A robot's drying tool sucks water along a curved channel of about 800 mm radius, and each end of the channel must be shut. Down from the underside of the tool's steel plate, two steel walls stand 41 mm apart for the first 40 mm; below them two rubber blades face each other 51 mm apart. At work the floor is 66 mm below the plate, and the blades, which reach 70 mm below the plate when free, fold on it. Suction reaches 15 kPa if the channel's inlets are blocked. The closure drags over wet, hard floors with grit and detergent, and may not scratch them. With one at each end, 120 are used a year.

Suction leaks wherever the end does not touch, so the closure should fill the section and give way at the floor as the blades do. A block of EPDM rubber fills it, gives way too, though more stiffly than the blades, and can be cut from sheet.

The outline copies the channel: 41 mm wide for 40 mm, then 51 mm wide for another 30 mm. It so reaches 4 mm past the floor and folds there, but not as easily as the blades: bending stiffness goes with the cube of the thickness, so at 10 mm it is 16 times as stiff, width for width, as the 4 mm rear blade. With rubber of about 4 MPa, its free 30 mm buckle at π² × 4 × 4,250 / (4 × 30²) = 47 N at each end. How stiffly it drags there is to be tested; if it props the blades off the floor, its foot must be cut back toward 66 mm below the plate.

I make it 10 mm thick, which gives the glue a face to hold on. Full suction pulls with 0.015 × 3,170 mm² = 48 N, and the plate and both walls offer 1,210 mm² of glued area, so the joint carries only 0.04 MPa. The blades stay unglued, so they can be changed. Over 10 mm the channel's curve strays by less than 0.02 mm, so flat sides fit.

The part in FreeCAD (millimetres):

```python
"""Channel plug. Shuts one end of the suction channel, between its steel walls (the webs) and its blades. x runs out from the centre of their arc.
The underside of the tool's plate lies at z = 96, and the floor at work at z = 30."""

import FreeCAD as App
import Part
from FreeCAD import Vector


SQUEEGEE_Z = 100
SQUEEGEE_LIFT = 30
SQUEEGEE_T = 4
FRONT_WEB_R = 773
REAR_WEB_R = 819
WEB_T = 5
WEB_HIGH = 40
BLADE_FOLD, PLUG_T = 4, 10  # how far blades and plug reach past the floor, on which they fold; the plug's thickness
SQUEEGEE_UNDER, BLADE_EDGE = SQUEEGEE_Z - SQUEEGEE_T, SQUEEGEE_LIFT - BLADE_FOLD

step = SQUEEGEE_UNDER - WEB_HIGH
front = [(FRONT_WEB_R + WEB_T, SQUEEGEE_UNDER), (FRONT_WEB_R + WEB_T, step), (FRONT_WEB_R, step), (FRONT_WEB_R, BLADE_EDGE)]
rear = [(REAR_WEB_R + WEB_T, BLADE_EDGE), (REAR_WEB_R + WEB_T, step), (REAR_WEB_R, step), (REAR_WEB_R, SQUEEGEE_UNDER)]
points = [Vector(x, -PLUG_T / 2, z) for x, z in front + rear]
plug = Part.Face(Part.makePolygon(points + points[:1])).extrude(Vector(0, PLUG_T, 0))

result = plug
Part.show(result)
```
